- Carries welding current and argon across from the cable coupling to the core of a robot's torch.
- Distances are measured from the torch axis.
- Inner end: joins a brass core whose side is at 25 mm and whose 11 mm wire bore is on the axis. The joint must be gas-tight and conduct.
- On the way it passes a 16 mm hole in a metal holder, with insulation 1.2 mm thick round it.
- Outer end: the coupling has a 12 mm bore from 102 to 128 mm, then a 10 mm bore to 139 mm. Two M6 screws clamp at 109 and 121 mm. The gas must be sealed beyond them.
- Current: 195 A rms. Argon at low pressure.
- 400 a year; undone when the torch cable is changed.

One part has to be conductor and gas pipe at once, so it is thick copper tube, 12.7 mm outside and 5 mm inside. That leaves 107 mm² of copper, and its 0.1 m between the joints loses under 1 W at 195 A. With its insulation it still passes the 16 mm hole.

The tube runs from 9 to 138 mm. Its inner 16 mm sit in the core and are silver brazed, ending 3.5 mm short of the wire bore.

Only the ends are turned. At 102 mm the tube steps down to 12 mm, and the shoulder stops it against the coupling. From 127 mm it is 10 mm, with a groove for a 1.5 mm O-ring at 133 mm. The seal rides on this thinner end, so it slides past the screw holes without touching their edges.

CAD program (build123d, mm):

```python
"""Power tube."""

import math
from build123d import *

LEAD_IN = 0.5
SLIP = 0.04
POINT = math.tan(math.radians(20)) / 2          # height of a 140 degree drill point, in diameters
JIG_POINT = math.tan(math.radians(31)) / 2      # and of the drill press's 118 degree point
PITCH = {3: 0.5, 4: 0.7, 5: 0.8, 6: 1, 8: 1.25, 10: 1.5, 12: 1.75, 16: 2}
TUBE_START = 9
TUBE_PLUG = 102
TUBE_GROOVE = 133
TUBE_END = 138
POWER_D = 12.7
POWER_PIN = 12
TUBE_STEP, SEAL_PIN = 127, 10                   # the O-ring sits on a thinner end, and passes the screw holes untouched


def closed(arcs):
    """A face from arcs (start, middle, end) and single points, joined by straight lines."""
    edges = []
    for arc, following in zip(arcs, arcs[1:] + arcs[:1]):
        if len(arc) == 3:
            edges.append(Edge.make_three_point_arc(*arc))
        if (arc[-1] - following[0]).length > 1e-6:
            edges.append(Edge.make_line(arc[-1], following[0]))
    face = Face(Wire(edges))
    return face if face.normal_at().Z > 0 else closed([arc[::-1] for arc in arcs[::-1]])


def contour(corners, grow=0):
    """An outline through corners (u, v) or (u, v, radius). Listed anticlockwise, it can grow outward."""
    points, arcs = [Vector(c[0], c[1]) for c in corners], []
    for k, corner in enumerate(corners):
        a, b = (points[k] - points[k - 1]).normalized(), (points[(k + 1) % len(points)] - points[k]).normalized()
        turn = math.atan2(a.cross(b).Z, a.dot(b))
        p = points[k] + Vector((a + b).Y, -(a + b).X) * (grow / (1 + a.dot(b)))
        if len(corner) < 3:
            arcs.append((p,))
            continue
        r = max(corner[2] + math.copysign(1, turn) * grow, min(corner[2], 3))
        run = r * math.tan(abs(turn) / 2)
        arcs.append((p - a * run, p + (b - a).normalized() * (math.hypot(r, run) - r), p + b * run))
    return closed(arcs)


def disc(d, at=(0, 0)):
    return Face(Wire.make_circle(d / 2, Plane((*at, 0))))


def broken(profile, edge=LEAD_IN):
    """A turned profile of (diameter, level) with its square outside corners chamfered."""
    points = [Vector(d / 2, z) for d, z in profile]
    sense = math.copysign(1, sum(a.cross(b).Z for a, b in zip(points, points[1:] + points[:1])))
    out = []
    for k, p in enumerate(points):
        a, b = p - points[k - 1], points[(k + 1) % len(points)] - p
        square = sense * a.normalized().cross(b.normalized()).Z > 0.99 and p.X > 2.5 and min(a.length, b.length) > 2.4 * edge
        out += [p - a.normalized() * edge, p + b.normalized() * edge] if square else [p]
    return [(2 * p.X, p.Y) for p in out]


ACROSS = {"X": Plane.YZ, "Y": Plane.XZ, "Z": Plane.XY}


def point(axis, level, at=(0, 0)):
    return Vector({"X": (level, *at), "Y": (at[0], level, at[1]), "Z": (*at, level)}[axis])


def prism(sketch, axis, start, end, draft=0, edge=0):
    """The sketch extruded from start to end, leaning in by draft, its far edge rounded."""
    rise = Vector(0, 0, abs(end - start))
    solid = Solid.extrude_taper(sketch, rise, draft) if draft else Solid.extrude(sketch, rise)
    if edge:
        solid = solid.fillet(edge, solid.faces().sort_by(Axis.Z)[-1].edges())
    if point(axis, end - start).dot(ACROSS[axis].z_dir) < 0:
        solid = solid.mirror(Plane.XY)
    return Pos(point(axis, start)) * ACROSS[axis].location * solid


def spin(profile, axis="Z", at=(0, 0), mode=Mode.ADD):
    """Revolves corners (diameter, level) or (diameter, level, radius)."""
    along, out = point(axis, 1), ACROSS[axis].x_dir
    section = Plane(point(axis, 0, at), out, out.cross(along)) * contour([(c[0] / 2, *c[1:]) for c in profile])
    revolve(section, Axis(point(axis, 0, at), along), mode=mode)


def drilled_to(cut):
    return cut.end + math.copysign(3 * PITCH[cut.size], cut.end - cut.top) if cut.kind == "tap" else cut.end


def core_size(d):
    return round(d - PITCH[d] + 0.01, 1)


def ream_drill(d):
    return round(d - (0.5 if d > 13 else 0.2), 1)


def removed(cut):
    """What one machined feature takes away at each of its places."""
    if isinstance(cut.size, Face):
        shape = prism(cut.size, cut.axis, cut.top, cut.end)
    elif cut.kind == "back face":
        shape = prism(disc(2 * cut.size).make_holes([disc(cut.size).outer_wire()]), cut.axis, cut.top, cut.end)
    else:
        inward, d = math.copysign(1, cut.end - cut.top), cut.size
        profile = [(d, cut.top), (d, cut.end), (0, cut.end)]
        if cut.kind in ("bore", "lead-in"):
            profile[:1] = [(d + 2 * LEAD_IN, cut.top), (d, cut.top + inward * LEAD_IN)]
        if cut.kind == "tap":
            profile[2:] = [(core_size(d), cut.end), (core_size(d), drilled_to(cut)), (0, drilled_to(cut))]
        if cut.kind == "ream" and d > 13:      # under smaller reamers the drill's point is left off
            profile[2:] = [(ream_drill(d), cut.end), *cone(ream_drill(d), 0, cut.end + inward, inward)]
        if cut.kind in ("drill", "tap", "mark"):
            profile[-1] = (0, drilled_to(cut) + inward * profile[-2][0] * (JIG_POINT if cut.kind == "mark" else POINT))
        with BuildPart(mode=Mode.PRIVATE) as hole:
            spin([(0, cut.top), *profile], cut.axis)
        shape = hole.solid()
    return [cut.on * Pos(point(cut.axis, 0, at)) * shape for at in cut.places]


def machine(cuts):
    if cuts:
        add([shape for cut in cuts.values() for shape in removed(cut)], mode=Mode.SUBTRACT)


def cone(wide, narrow, level, way):
    """The step that a drill's point leaves, running on along way."""
    return [(wide, level), (narrow, level + way * (wide - narrow) * POINT)]


POWER_TUBE = broken([(5, TUBE_START), (POWER_D, TUBE_START), (POWER_D, TUBE_PLUG), (POWER_PIN - SLIP, TUBE_PLUG), (POWER_PIN - SLIP, TUBE_STEP), (SEAL_PIN - SLIP, TUBE_STEP),
                     (SEAL_PIN - SLIP, TUBE_GROOVE - 1), (7.6, TUBE_GROOVE - 1), (7.6, TUBE_GROOVE + 1), (SEAL_PIN - SLIP, TUBE_GROOVE + 1), (SEAL_PIN - SLIP, TUBE_END), (5, TUBE_END)])
profile = POWER_TUBE
cuts = None

with BuildPart() as piece:
    spin(profile)
    machine(cuts)

result = piece.part
```
